Eight soft tubes, 2 mm each and 7.6 mm across as a bundle, run along the outside of an instrument's tower and change direction twice. At each turn we want a guide that holds the bundle at least 10 mm clear of the painted side.

The side is 2 mm aluminium sheet with a 5.5 mm hole at each of the two places, and it can be reached from inside during assembly. The bundle leaves one place at a steep angle and the other almost level, but both guides should be the same part. A moving mast passes 75 mm from the side. The tubes pull with a few newtons only. Users see and touch this piece, and may splash it. Quantity: 300 a year.

A round peg held by one central screw can be turned to any angle before it is tightened, so a single part serves both directions. It is 25 mm in diameter and 25 mm long, well short of the mast.

An M5 thread, 7.5 mm deep, in the base takes a screw from inside the tower, so no head shows. The bundle runs through an 8 mm cross hole whose centre is 17 mm from the base. That keeps the bundle 13 mm clear of the paint, leaves 4 mm of metal above the hole, and keeps the hole clear of the thread's drill point.

Strength isn't in question at a few newtons; the size comes from the hole and the thread. The peg is turned from 6061 bar, with 0.8 mm chamfers on both rims for the hand. Only the cross hole needs a second step, on a CNC mill: it is drilled, and a ball-nosed cutter then rounds each mouth, since a countersink wouldn't follow the round side. Anodising protects it against splashes.

Left plain, the cross hole's two mouths would be sharp, about 71° at their sides, and the soft tubes bend over them under pull. Both mouths therefore have a smooth 1 mm radius, cut after drilling and before anodising; it also spares the user's fingers. At the mouths it leaves 12 mm to the paint and 3 mm of metal above the hole.

CAD program (CadQuery, mm):

```python
"""Peg."""

import cadquery as cq

PITCH = {5: 0.8}
CORE = {5: 4.2}
TURNED_EDGE = 0.8
PEG_D = 25
PEG_L = 25
PEG_EYE = 17
MOUTH_R = 1  # the soft tubes bend over the cross hole's mouths


def tap(m, depth):
    """A blind tapped hole up from the origin; it ends in its drill's point."""
    d, drilled = CORE[m], depth + 2 * PITCH[m]
    return (
        cq.Workplane("XZ")
        .polyline([
            (0, 0),
            (m / 2, 0),
            (m / 2, depth),
            (d / 2, depth),
            (d / 2, drilled),
            (0, drilled + 0.3 * d),
        ])
        .close()
        .revolve(360, (0, 0), (0, 1))
    )


part = (
    cq.Workplane("XY")
    .circle(PEG_D / 2)
    .extrude(PEG_L)
    .edges("%CIRCLE")
    .chamfer(TURNED_EDGE)
    .cut(tap(5, 7.5))
)

# the drill runs out on both sides
eye = (
    cq.Workplane("XZ")
    .center(0, PEG_EYE)
    .circle(8 / 2)
    .extrude(PEG_D / 2 + MOUTH_R, both=True)
)
part = part.cut(eye)

# both mouths, before anodising
part = part.edges().filter(lambda e: abs(e.Center().y) > PEG_D / 3).fillet(MOUTH_R)

result = part
```
